Racks of up to 300 kg stand on the robot's lift plate, and the robot brakes at up to 1.3 m/s². Design the covering that keeps them from sliding.

The plate is 786 × 516 mm with 108 mm corner radii, and flush with the robot's rim when lowered. A 4 mm gap separates the two. A fixed mast, 44 long by 158 wide, passes through the plate. Its middle is 353 mm ahead of the plate's. Around the mast the plate has a notch, 166 wide, that is open to its front edge. The plate moves 60 mm up and down past the mast.

Screws under the covering must be reachable with the mast standing. Expect steel rack frames, dust and some oil. 200 a year.

Holding a 300 kg rack at 1.3 m/s² takes 390 N, a friction of 0.13. Dry rubber on steel gives several times that, but a film of oil can bring a smooth sheet down to about 0.1, and then the rack slides. The smooth top drawn here is therefore not good enough: before mats are cut, the sheet must be changed to one with fine ribs, about 1 mm high and running across the robot, which let the oil escape. It stays 3 mm thick over the ribs. An oiled rack foot must then hold on a sample tilted to 10°, a friction of 0.18, and spilt oil must still be wiped off. I choose NBR because it stands oil, in 3 mm sheet, which is thin enough to roll up against the mast when the screws are needed. Removable double-sided tape holds it to the plate, so that it doesn't creep against the mast.

Cut from flat sheet, it needs no mould. The outline is 788 × 518, so it reaches 1 mm past the plate all round and hides the plate's edge while staying 3 mm short of the rim's inner face.

The mast gets a closed window of 49 × 166, with 2.5 mm of play lengthwise and 4 mm at each side, so the mat doesn't rub as the plate rises. In front of the mast a 16.5 mm strip runs across the plate's open notch and keeps the mat in one piece.

The model, in build123d:

```python
"""Mat."""

from build123d import *

LENGTH, WIDTH, CORNER = 800, 530, 115
MAST_X = -353
MAST_W = 158
MAST_D = 44
MAT_T = 3
MAT_INSET = 6
MAST_PLAY = (2.5, 4)
CUT = Mode.SUBTRACT


def outline(inset):
    with BuildSketch() as plan:
        RectangleRounded(LENGTH - 2 * inset, WIDTH - 2 * inset, CORNER - inset)
    return plan.sketch


def mast_window(forward=0):
    """The room round the mast; it may run on forward."""
    with BuildSketch() as window:
        with Locations((MAST_X - forward / 2, 0)):
            RectangleRounded(MAST_D + 2 * MAST_PLAY[0] + forward, MAST_W + 2 * MAST_PLAY[1], 4)
    return window.sketch


with BuildPart() as mat:
    with BuildSketch():
        add(outline(MAT_INSET))
        add(mast_window(), mode=CUT)
    extrude(amount=MAT_T)

result = mat.part
```
